One wall of a flight case's lid, on the hinge side. Heights are from the seam between lid and base, widths from the middle.

Below, the wall stands on a rim profile at 5; above, it meets the lid's top panel at 189.5. It covers the side walls' ends, out to 388.5 each way. Edging and rims are made for a 6 mm wall.

Fittings use 4 mm blind rivets:

- height 11.5: 0, ±190, ±240, ±366, ±375.5
- heights 31 and 98.5: ±375.5
- height 170: ±363
- height 182.5: 0, ±200

Two rubber buffers with M6 bolts sit at ±330, height 123.5. When the loaded case lies back they carry about 75 N each, and knocks on top. It sees rain and rough handling. Sixty a year.

The rims and edging fix 6 mm, and at that thickness plywood takes knocks well, holds rivets and stays light. It is routed and drilled in one set-up from sheet, which needs no tooling for sixty a year.

The panel is 777 x 184.5. It runs the full width, so the side walls butt against its inner face and the corner edging ties both. Its lower edge stands on the rim at 5, and its upper edge meets the top panel.

There are eighteen holes of 4.1 for the 4 mm rivets. The lowest row is 6.5 from the edge, but there the metal rim lies over the wood and shares the load. Two 6.6 holes take the buffers' M6 bolts with room to align. The corners are left square, since the edging covers them. Paint seals faces and cut edges against rain.

The part in build123d (millimetres):

```python
"""Lid back panel. x runs along it from the middle, y is the height above the ground, with the seam at 391.5; the outer face is z = 0."""

import math
from build123d import *

M4_CLEAR = 4.5
M6_CLEAR = 6.6
CASE_W = 780
CASE_H = 570
LID_H = 197
CASE_LOW = 18.5
PLY = 6
EDGE_T = 1.5
CASE_TOP = CASE_LOW + CASE_H
CASE_SEAM, HALF = CASE_TOP - LID_H, CASE_W / 2
PANEL = HALF - EDGE_T  # outer face of the plywood
RIM_WEB = (2, 5)
RIM_RIVET = 11.5
RIVET_HOLE = 4.1
RIVET_IN = 14.5
EDGE_RIVETS, BASE_RIVETS, LID_RIVETS = (-200, 0, 200), (150, 270), (490,)
CORNER_RIVET = 27
BRACE_RIVETS = [(24, RIM_RIVET), (RIVET_IN, 31), (RIVET_IN, RIM_RIVET)]
HANDLE_WELL = (126, 72, 14)
HANDLE_RIVETS = [*((x, y) for x in (-69, -24, 24, 69) for y in (-44, 44)), (-70.5, 0), (70.5, 0)]
FRONT_HANDLES, SIDE_HANDLES = [(0, 105, 0)], [(-229, 290, 0), (0, 288, 90), (229, 290, 0)]  # along, height, turn
LATCH_S = 215
LATCH_WELL = (80, -50, 23, 14)
LATCH_RIVETS = [(side * x, z) for side in (-1, 1) for x, z in ((48, RIM_RIVET), (30, 31), (48, -RIM_RIVET), (48, -38), (30, -58))] + [(0, 31), (0, -58)]
LID_HINGE_S = 215
LID_HINGE_RIVETS = (-25, 25)
STAY_S, STAY_Z = 168, 14.5  # the screws of the lid's straps, along the side and from the seam
WHEEL_IN = 11.5
HOOD_R = (34, 36)
HOOD_DEPTH = 30
WHEEL_RIVETS = [(58, 16), (43, 43), (16, 58)]
BUMPER_AT = (330, 515)


def both(size):
    return (-size / 2, size / 2)


def turned_by(spots, x, y, angle):
    c, s = round(math.cos(math.radians(angle))), round(math.sin(math.radians(angle)))
    return [(x + c * a - s * b, y + s * a + c * b) for a, b in spots]


def wall_rivets(wall):
    """Rivets of the "front", "side" or "back" wall: those through one layer of metal, and those through two."""
    upright, corner = HALF - RIVET_IN, HALF - CORNER_RIVET
    short = [(s, z) for s in EDGE_RIVETS for z in (CASE_LOW + RIVET_IN, CASE_TOP - RIVET_IN)]
    short += [(s, z) for s in (-upright, upright) for z in (*BASE_RIVETS, *LID_RIVETS)] + [(0, CASE_SEAM + z) for z in both(2 * RIM_RIVET)]
    long = [(side * (HALF - s), CASE_SEAM + up * z) for side in (-1, 1) for up in (-1, 1) for s, z in BRACE_RIVETS]
    long += [(s, CASE_TOP - CORNER_RIVET) for s in (-corner, corner)]
    long += [(side * corner, CASE_LOW + CORNER_RIVET) for side in {"front": (-1, 1), "side": (-1,), "back": ()}[wall]]
    for handle in {"front": FRONT_HANDLES, "side": SIDE_HANDLES, "back": []}[wall]:
        short += turned_by(HANDLE_RIVETS, *handle)
    if wall == "front":
        long += [(s + x, CASE_SEAM + z) for s in (-LATCH_S, LATCH_S) for x, z in LATCH_RIVETS]
    if wall == "side":
        long += [(HALF - a, CASE_LOW + b) for a, b in WHEEL_RIVETS]
    if wall == "back":
        long += [(s + x, CASE_SEAM + z) for s in (-LID_HINGE_S, LID_HINGE_S) for x in LID_HINGE_RIVETS for z in both(2 * RIM_RIVET)]
    return short, long


WHEEL_NOTCH = (WHEEL_IN + HOOD_R[1] + 1.5, HOOD_DEPTH + 1)
WALL_Z = {"base": (CASE_LOW + EDGE_T + PLY, CASE_SEAM - RIM_WEB[0]), "lid": (CASE_SEAM + RIM_WEB[1], CASE_TOP - EDGE_T - PLY)}


def wheel_notches(spots):
    with BuildSketch() as notches:
        with Locations(*spots):
            RectangleRounded(2 * WHEEL_NOTCH[1], 2 * WHEEL_NOTCH[0], 3.5)
    return notches.sketch


wall = "back"
part = "lid"

(z0, z1), half = WALL_Z[part], PANEL - PLY * (wall == "side")
with BuildPart() as panel:
    with BuildSketch():
        with Locations((0, (z0 + z1) / 2)):
            Rectangle(2 * half, z1 - z0)
        with Locations(*[(s, z) for group in wall_rivets(wall) for s, z in group if z0 < z < z1]):
            Circle(RIVET_HOLE / 2, mode=Mode.SUBTRACT)
        for s, z, turn in {"front": FRONT_HANDLES, "side": SIDE_HANDLES, "back": []}[wall] * (part == "base"):
            with Locations((s, z)):
                RectangleRounded(HANDLE_WELL[0] + 1, HANDLE_WELL[1] + 1, 8.5, rotation=turn, mode=Mode.SUBTRACT)
        if wall == "front":
            with Locations(*[(s, CASE_SEAM + (LATCH_WELL[1] + LATCH_WELL[2]) / 2) for s in (-LATCH_S, LATCH_S)]):
                RectangleRounded(LATCH_WELL[0], LATCH_WELL[2] - LATCH_WELL[1] + 1, 8.5, mode=Mode.SUBTRACT)
        if wall == "side":
            with Locations((STAY_S, CASE_SEAM + (STAY_Z if part == "lid" else -STAY_Z))):
                Circle(M4_CLEAR / 2, mode=Mode.SUBTRACT)
        if (wall, part) == ("side", "base"):
            with Locations((HALF - WHEEL_IN, CASE_LOW + WHEEL_IN)):
                Circle(HOOD_R[1] + 0.5, mode=Mode.SUBTRACT)
        if (wall, part) == ("back", "base"):
            add(wheel_notches([(s, CASE_LOW) for s in (-PANEL, PANEL)]), mode=Mode.SUBTRACT)
        if (wall, part) == ("back", "lid"):
            with Locations(*[(side * BUMPER_AT[0], BUMPER_AT[1]) for side in (-1, 1)]):
                Circle(M6_CLEAR / 2, mode=Mode.SUBTRACT)
    extrude(amount=-PLY)

result = panel.part
```
